- Drives the upright ball screw of a robot's lift, at up to 3,600 rpm.
- Datum: screw axis; z from the base plate's top.
- Screw journal: 10 mm across, z 4 to 24, with a flat 4.5 mm from the axis. A locknut begins at z 26.
- Belt: AT3 (3 mm pitch), polyurethane, 10 mm wide and 1.9 mm thick over its teeth, its middle at z 10.
- The motor's pulley has 32 teeth and flanges. The motor must turn 1.5 times as fast as the screw.
- The belt is changed with the screw in place, so it has to slide out between pulley and base.
- Room: 25 mm round the axis, belt included.
- Load: the motor's peak, 0.95 N m x 1.5 = 1.43 N m.
- Clean housing, no oil on the belt. 200 a year.

The ratio asks for 32 x 1.5 = 48 teeth. Their tips lie on 45.4 mm, and the belt's back runs at a radius of 23.5 mm, inside the 25 mm allowed.

I hob the teeth in 6061-T6 and hard anodise them, so that the belt runs on a hard surface. The toothed part is 12 mm wide, 1 mm more than the belt on each side.

It has no flanges. The motor's pulley already guides the belt, and flanges here would stop it from slipping off downward. The lower face stands 4 mm above the base, so the 1.9 mm belt slides out flat underneath.

An 8 mm hub, 22 mm across, stands above the teeth. It holds an M4 set screw clear of the belt, and ends 2 mm below the locknut. The screw presses on the journal's flat, where the torque amounts to 1.43 / 0.0045 = 318 N.

CAD program (FreeCAD, mm):

```python
"""Screw pulley; z = 0 is its lower face, 4 mm above the base plate's top."""

import math
import FreeCAD as App
import Part
from FreeCAD import Vector

BREAK = 0.3  # lead-in on turned edges
TOOTH_PITCH = 3
TOOTH_DEPTH = 1.1
CORD_OFFSET = 0.2
PULLEY_W = 12
TOOTH_FLANK = 25
GROOVE_ROOT = 1.6
DRIVEN_TEETH = 48
PULLEY_HUB_D = 22
PULLEY_HUB_H = 8
JOURNAL_D = 10
DOWN = Vector(0, 0, -1)
FRONT = Vector(0, -1, 0)


def disc(d, z0, z1):
    return Part.makeCylinder(d / 2, z1 - z0, Vector(0, 0, z0))


def lead_in(d, z, way):
    """Chamfer at the mouth of a bore on the axis."""
    return Part.makeCone(d / 2 + BREAK, d / 2, BREAK, Vector(0, 0, z), way)


def pitch_radius(teeth):
    return teeth * TOOTH_PITCH / math.tau


def tip_radius(teeth):
    return pitch_radius(teeth) - CORD_OFFSET


def tooth(width):
    """Corners of a belt's tooth or a pulley's groove of that width at its narrow end; x points outward from the tip circle."""
    over = 0.1
    mouth = width / 2 + (TOOTH_DEPTH + over) * math.tan(math.radians(TOOTH_FLANK))
    return (-TOOTH_DEPTH, -width / 2), (over, -mouth), (over, mouth), (-TOOTH_DEPTH, width / 2)


def toothed(teeth, z):
    """Outline of an AT3 pulley."""
    radius = tip_radius(teeth)
    circle = Part.Face(Part.Wire(Part.makeCircle(radius, Vector(0, 0, z))))
    corners = [Vector(radius + x, y, z) for x, y in tooth(GROOVE_ROOT)]
    groove = Part.Face(Part.makePolygon(corners + corners[:1]))
    grooves = [groove.rotated(Vector(0, 0, 0), Vector(0, 0, 1), i * 360 / teeth) for i in range(teeth)]
    return circle.cut(grooves).Faces[0]


def make_screw_pulley():
    pulley = toothed(DRIVEN_TEETH, 0).extrude(Vector(0, 0, PULLEY_W))
    pulley = pulley.fuse(disc(PULLEY_HUB_D, PULLEY_W, PULLEY_W + PULLEY_HUB_H)).removeSplitter()
    pulley = pulley.cut(disc(JOURNAL_D, 0, PULLEY_W + PULLEY_HUB_H))
    pulley = pulley.cut(lead_in(JOURNAL_D, PULLEY_W + PULLEY_HUB_H, DOWN))
    return pulley.cut(Part.makeCylinder(4 / 2, PULLEY_HUB_D, Vector(0, 0, PULLEY_W + PULLEY_HUB_H / 2), FRONT))


result = make_screw_pulley()
Part.show(result)
```
